- Job: the straight middle of a robot's forearm, between two aluminium end pieces that are permanently joined to it.
- Datum: the stop face of the elbow-side end piece. The wrist-side stop face lies 399.7 mm away on the same axis.
- Each end piece enters with a spigot 80.6 mm in diameter and 10 mm long. The outside of its stop face will be turned to match this part.
- Two power wires and a twisted data pair run through the middle and are tied in the end pieces.
- Bending at the elbow end: up to 772 Nm in an emergency stop, from any direction. Payload torsion: about 31 Nm.
- Indoors, wiped clean, often knocked. Low mass matters, because the elbow and shoulder motors carry it.
- 5,000 a year.

The load is mostly bending from any direction, so a round tube suits it, and it leaves the middle free for the wires. I use extruded 6061-T6, which welds to the aluminium ends and can be anodised afterwards.

An 81 mm bore slips over the 80.6 mm spigots with 0.4 mm of play, so the ends can be aligned in a fixture before welding. A 2.5 mm wall makes the outside 86 mm. The section modulus is 13,300 mm³, so 772 Nm gives 58 MPa. Metal beside the weld loses much of its temper but still yields at roughly 80 MPa or more. A thinner wall would come closer to that, and would dent and burn through more easily.

The tube weighs 656 mm² × 399.7 mm × 2.7 g/cm³ = 0.71 kg. It is cut square to 399.7 mm and its outside turned bright. It has no holes, so nothing weakens the wall.

The model, in CadQuery:

```python
"""Forearm tube."""

import cadquery as cq

FOREARM = 571.55
MEDIUM = {"band": 13, "port": 60}
SMALL = {"band": 11, "port": 53.85}
FOREARM_TUBE_D = 86
TUBE_WALL = 2.5
TUBE_ENDS = {"Elbow flare": (MEDIUM, 16), "Forearm collar": (SMALL, 3)}  # module, length of the cone
FLARE_LAND, FLARE_NECK = 2.5, 5


def end_length(name):
    """From a port's face to where the plain tube begins."""
    j, cone = TUBE_ENDS[name]
    return j["band"] + FLARE_LAND + cone + FLARE_NECK


FOREARM_TUBE_LONG = FOREARM - MEDIUM["port"] - SMALL["port"] - end_length("Elbow flare") - end_length("Forearm collar")

result = (
    cq.Workplane("XY")
    .circle(FOREARM_TUBE_D / 2)
    .circle(FOREARM_TUBE_D / 2 - TUBE_WALL)
    .extrude(FOREARM_TUBE_LONG)
)
```
